Customers change the cell of this palm-sized quadcopter through a door in its belly, without tools. Take the centre of the door's outer face as datum: x along the bay, y across, z into the craft.

- Seat: 48.6 x 22.4 mm, 1.1 mm deep.
- At y = -11.2 the belly's floor begins, 1.1 mm thick. Above it are two gaps, 4.4 mm wide, at x = ±6.5, open to y = -12.5; from z = 1.8 up, the back of a circuit board stands in them at y = -12.4.
- On the other side, an opening 7.4 mm wide runs to y = 14.8 and has 10.3 mm of height, up to a screw post over its inner edge. The ledge at its end has its upper face at z = 2.4. A finger dish surrounds it.
- The soft pouch cell weighs 11 g and is 8 mm thick. Its near end is at x = -11.9, and a loose plug lies beyond x = -16.3. In a 1 m fall the cell must not strike the plug.
- The cell's leads pass at y = 8.5.
- Lands in the bay hold the cell's sides at y = ±10.6, and a wall stops its far end at x = 20.9.
- The door must stay shut in falls and open with a fingernail.

Tabs on one side and a spring on the other let the door swing shut with no loose piece. I mould it in ABS, as a plate 48.2 x 22.0 x 1.1 mm with 0.2 mm of play round it.

The two tabs are 4 mm wide and reach 1 mm over the floor. They end 0.2 mm short of the circuit board, so a door pushed across by all its play just touches it. The latch is a U of 1.05 mm wall that stands up into the opening, since a straight finger in the plate's thickness would be too short to bend. Its barb hooks 0.55 mm over the ledge, and a 0.6 mm lip gives the nail a hold. The legs stand 1.4 mm apart and meet as a stop, so a rough pull can't bend them further.

A wall 14 mm wide and 6.5 mm high stands between cell and plug, on two gussets. It is flat, so it doesn't dent the pouch, and its bevelled top pushes the cell home as the door closes. The leads pass beside it.

CAD program (CadQuery, mm):

```python
"""Battery door. Its outer face lies at z = BELLY_Z, so z here is 12.2 mm more than in the brief; x and y are the same."""

import math
import cadquery as cq

WALL = 1.1
RIB_DRAFT = 0.6
SHUT_OFF = 3  # lean of the inner edges along which the two halves of a mould shut on each other
BELLY_Z = 12.2
BAY_W = 22.4
DOOR_L, DOOR_T, DOOR_PLAY = 48.6, 1.1, 0.2
TAB_X, TAB_W, TAB_REACH = 6.5, 4, 1
LATCH_W, LATCH_T, LATCH_FOOT, LATCH_TOP = 7, 1.05, 10.7, 21.8  # the inner leg stands behind the lands that hold the cell
LATCH_GAP, LATCH_TOP_GAP = 1.4, 1.2  # the barb frees after 0.9 mm (2.3 N, 25 MPa in the bend); the legs then meet as a stop, at 39 MPa
LATCH_NOTCH_Y, LATCH_BARB, NAIL_LIP = 14.8, 0.55, 0.6  # the notch is deep enough for the bend to swing out
LATCH_Y = LATCH_FOOT + LATCH_GAP + 2 * LATCH_T
LATCH_R = LATCH_TOP_GAP / 2 + LATCH_T
LATCH_CROWN = ((LATCH_FOOT + LATCH_Y) / 2, LATCH_TOP - LATCH_R)  # centre (y, z) of the bend
DISH_DEPTH = 1.3
CATCH_Z = BELLY_Z + DISH_DEPTH + WALL
CELL_X = 4.1
CELL_ROOM_L = 33.6
CELL_WALL_W = 14
DOOR_WALL_H, GUSSET_Y, GUSSET_L = 6.5, 4.5, 2.2


def tan(degrees):
    return math.tan(math.radians(degrees))


def polar(radius, degrees, centre=(0, 0)):
    return (centre[0] + radius * math.cos(math.radians(degrees)), centre[1] + radius * math.sin(math.radians(degrees)))


def side_prism(points, width):
    """An outline (x, z), as wide as this about y = 0."""
    return cq.Workplane("XZ").polyline(points).close().extrude(width / 2, both=True)


def drafted_box(x0, x1, y0, y1, z0, z1, draft=RIB_DRAFT):
    """A block that has these sizes at z0 and narrows toward z1; it widens if the draft is negative."""
    lean = 2 * abs(z1 - z0) * tan(draft)
    length, width = abs(x1 - x0), abs(y1 - y0)
    return (
        cq.Workplane("XY", origin=((x0 + x1) / 2, (y0 + y1) / 2, z0))
        .rect(length, width)
        .workplane(offset=z1 - z0)
        .rect(length - lean, width - lean)
        .loft(ruled=True)
    )


def latch_block():
    """The block that the door's latch is cut from; the mould shuts on its leaning sides, between the legs."""
    return drafted_box(-LATCH_W / 2, LATCH_W / 2, 0, 2 * LATCH_Y, BELLY_Z, LATCH_TOP + 1, SHUT_OFF)


def door_wall():
    """A flat wall on two gussets between the cell and its plug; its bevel pushes the cell home as the door shuts, and the leads pass beside it."""
    face, foot, top = CELL_X - CELL_ROOM_L / 2, BELLY_Z + DOOR_T, BELLY_Z + DOOR_T + DOOR_WALL_H
    back = face - WALL - 0.15
    wall = drafted_box(back, face, -CELL_WALL_W / 2, CELL_WALL_W / 2, foot, top)
    for y in (-GUSSET_Y, GUSSET_Y):
        wall = wall.union(drafted_box(back - GUSSET_L, back + 0.5, y - 0.6, y + 0.6, foot, top))
    outline = [(back - GUSSET_L, foot), (face + 1, foot), (face + 1, top - 2.7), (face - 0.6, top), (back, top)]
    return wall.intersect(side_prism(outline, BAY_W))


def make_battery_door():
    edge = BAY_W / 2 - DOOR_PLAY
    outer, inner = ([polar(radius, angle, LATCH_CROWN) for angle in (180, 90, 0)] for radius in (LATCH_R, LATCH_R - LATCH_T))
    catch, barb, lip = CATCH_Z + DOOR_PLAY, LATCH_NOTCH_Y + LATCH_BARB, LATCH_Y + NAIL_LIP

    # U-shaped spring latch with a barb, and a lip that a nail lifts it by
    latch = (
        cq.Workplane("YZ")
        .moveTo(*outer[0])
        .threePointArc(outer[1], outer[2])
        .lineTo(LATCH_Y - 0.05, catch + 2.8)
        .lineTo(barb, catch + 0.3)
        .lineTo(barb, catch)
        .lineTo(LATCH_Y, catch)
        .lineTo(LATCH_Y, BELLY_Z + NAIL_LIP)
        .lineTo(lip, BELLY_Z + NAIL_LIP)
        .lineTo(lip, BELLY_Z)
        .lineTo(LATCH_Y - LATCH_T, BELLY_Z)
        .lineTo(*inner[2])
        .threePointArc(inner[1], inner[0])
        .lineTo(LATCH_FOOT + LATCH_T, BELLY_Z)
        .lineTo(LATCH_FOOT, BELLY_Z)
        .close()
        .extrude(LATCH_W, both=True)
        .intersect(latch_block())
    )

    door = (
        cq.Workplane("XY", origin=(0, 0, BELLY_Z))
        .rect(DOOR_L - 2 * DOOR_PLAY, 2 * edge)
        .extrude(DOOR_T)
        .edges("|Z")
        .fillet(0.6)
        .union(latch)
    )

    # tabs that hook over the floor
    under = BELLY_Z + WALL + DOOR_PLAY
    tip = -BAY_W / 2 - TAB_REACH
    hook = [
        (-edge + 1, BELLY_Z + 0.5),
        (-edge + 1, under + 0.6),
        (-edge + 0.5, under + WALL),
        (tip, under + WALL),
        (tip, under + 0.2),
        (tip + 0.4, under),
        (-edge, under),
        (-edge, BELLY_Z + 0.5),
    ]
    for x in (-TAB_X, TAB_X):
        door = door.union(cq.Workplane("YZ", origin=(x, 0, 0)).polyline(hook).close().extrude(TAB_W / 2, both=True))

    return door.union(door_wall())


result = make_battery_door()
```
